An open bathroom shelf unit hangs on two steel hangers that look untidy from the front. This panel hides them, yet must let the buyer turn their adjusters once the unit is on the wall.

Inside, the unit is 258 mm wide, from height 17 to height 494 above its underside. Both uprights, floor and lid have grooves 6.5 mm deep. Their width follows the panel, up to 5 mm, and their rear wall is about 40 mm from the wall of the room.

Each hanger has two adjuster heads of 9 mm diameter, side by side at 10 mm centres. Each pair is centred 71 mm left or right of the unit's middle, at height 404, and ends 12 mm behind the panel. A 4 mm key turns them. Stock snap-in caps will close any opening afterwards.

The panel bears no load but lives in steam. 10,000 a year.

With no load to carry, the panel can be thin. I take 3 mm moisture-resistant MDF, since plain MDF swells in steam, with the same dark oak melamine face as the shelves on both sides, so that it stays flat. It is sawn in stacks.

It measures 270 × 489 mm. That puts 6 mm into each groove and leaves 0.5 mm free all round, so the unit's joints close before the panel touches a groove's bottom. The grooves hold it, without screws or glue.

Two round holes give access to the adjusters, each centred on its pair of heads: 71 mm from the middle and 393 mm above the panel's lower edge. Two 9 mm heads at 10 mm centres span 19 mm, so a 20 mm hole shows both, and one opening per hanger is enough. It is also a stock size for snap-in caps.

The part in CadQuery (millimetres):

```python
"""Shelf back."""

import cadquery as cq

T = 16
HEIGHT, SHELF_W = 510, 290
SETBACK = 1  # of the boards between the sides, at the front and below
SHELF_INNER_W = SHELF_W - 2 * T
IN_GROOVE = 6
BACK_T = 3  # the shelf unit's back, which hides its hangers
BACK_W, BACK_H = SHELF_INNER_W + 2 * IN_GROOVE, HEIGHT - 2 * T - SETBACK + 2 * IN_GROOVE
ACCESS_D = 20  # capped holes in the back, for the hangers' adjusters
LIP_Z = 474
HOOK_X = 58
ADJUSTER_Z = -70

CAP_X = SHELF_INNER_W / 2 - HOOK_X
CAP_Z = LIP_Z + ADJUSTER_Z - (SETBACK + T - IN_GROOVE)  # above the back's lower edge

back = (
    cq.Workplane("XZ")
    .box(BACK_W, BACK_H, BACK_T, centered=(True, False, False))
    .pushPoints([(-CAP_X, CAP_Z), (CAP_X, CAP_Z)])
    .circle(ACCESS_D / 2)
    .cutBlind(BACK_T)
)

result = back
```
